When a breaker truck stands in its cubicle, a sliding tongue comes out of its locking beam and bars the earthing switch. Design that tongue. Distances run inward from the beam's right end; heights are from the ground.

It slides against the back of the beam's web, 52 mm, pushed by one finger with about 10 N. The web has a level slot 10.3 mm high at 569 mm. Two 10 mm necks run in it: a shoulder screw M8 and a finger knob held by an M6 screw from behind. With the tongue out, they are 79 and 58 mm from the end.

Out, it must reach at least 50 mm past the end, through a cubicle slit between 570 and 605 mm high. Over the last 46 mm of the beam, only the heights from 574 to 627 mm are free.

It also carries a flat feeler, welded to its back at 126 to 148 mm from the end, 654 mm high. Dry indoor air; 300 a year.

Everything the tongue touches lies in one plane behind the web, so it can be a flat plate: 4 mm mild steel, laser cut, with no fold. That is thick enough to tap M8 for the shoulder screw; the knob's M6 screw passes through a 6.6 mm hole.

The necks are 21 mm apart in a slot with 0.3 mm of play, so the tip can droop by 1.5 to 2 mm. I put the finger's lower edge at 576 mm, which keeps it above the obstruction at 574 mm and well inside the slit.

The finger reaches 52 mm past the beam. It is 22 mm high at the root and slopes to 7 mm at the tip, so it finds the slit without aiming.

The feeler sits 85 mm higher than the slot and further inboard. A slanting arm climbs to it from the plate's heel, staying inboard of the beam's crowded last 46 mm, and ends in a level pad 18 mm high for the weld.

CAD program (CadQuery, mm):

```python
"""Tongue. It slides out into the cubicle only while the earthing switch is open, and then bars that from closing.

Drawn slid out. x runs to the right from the beam's middle, so the beam's right end is at x = 550; y is the height from the ground; z = 0 is the tongue's back.
"""

import cadquery as cq

CLEAR = {3: 3.4, 4: 4.5, 5: 5.5, 6: 6.6, 8: 9, 10: 11, 12: 13.5, 14: 16, 16: 17.5}
BEAM_L = 1100
BEAM_T = 4
BEAM_END = BEAM_L / 2
TONGUE_PINS, TONGUE_Z, TONGUE_TRAVEL = (471, 492), 569, 52
KNOB_Z = 634
FEELER_OFFSET = 20
TONGUE_FEELER_Z = KNOB_Z + FEELER_OFFSET
TONGUE_FOOT = (402, 424)


def plate(thickness, *corners):
    """A polygonal plate; a corner (u, v, r) is rounded."""
    body = cq.Workplane("XY").polyline([c[:2] for c in corners]).close().extrude(thickness)
    for c in corners:
        if len(c) > 2:
            corner = cq.selectors.NearestToPointSelector((c[0], c[1], thickness / 2))
            body = body.edges("|Z").edges(corner).fillet(c[2])
    return body


heel, tip, low, high = TONGUE_PINS[0] - 12, BEAM_END + TONGUE_TRAVEL, 576, 598
end, under, top = TONGUE_FOOT[0] - 4, TONGUE_FEELER_Z - 10, TONGUE_FEELER_Z + 8
arm = [(heel + 26, high, 5), (heel - 14, top, 5), (end, top, 3), (end, under, 3), (heel - 29, under, 5)]  # carries its feeler
result = plate(BEAM_T, (heel, TONGUE_Z - 11, 3), (TONGUE_PINS[1] + 10, TONGUE_Z - 11, 3), (TONGUE_PINS[1] + 10, low, 1), (tip, low, 2), (tip, low + 7, 2),
               (BEAM_END + 4, high), *arm, (heel, high, 3))
for d, x in zip((8, CLEAR[6]), TONGUE_PINS):
    result = result.cut(cq.Workplane("XY").center(x, TONGUE_Z).circle(d / 2).extrude(BEAM_T))
```
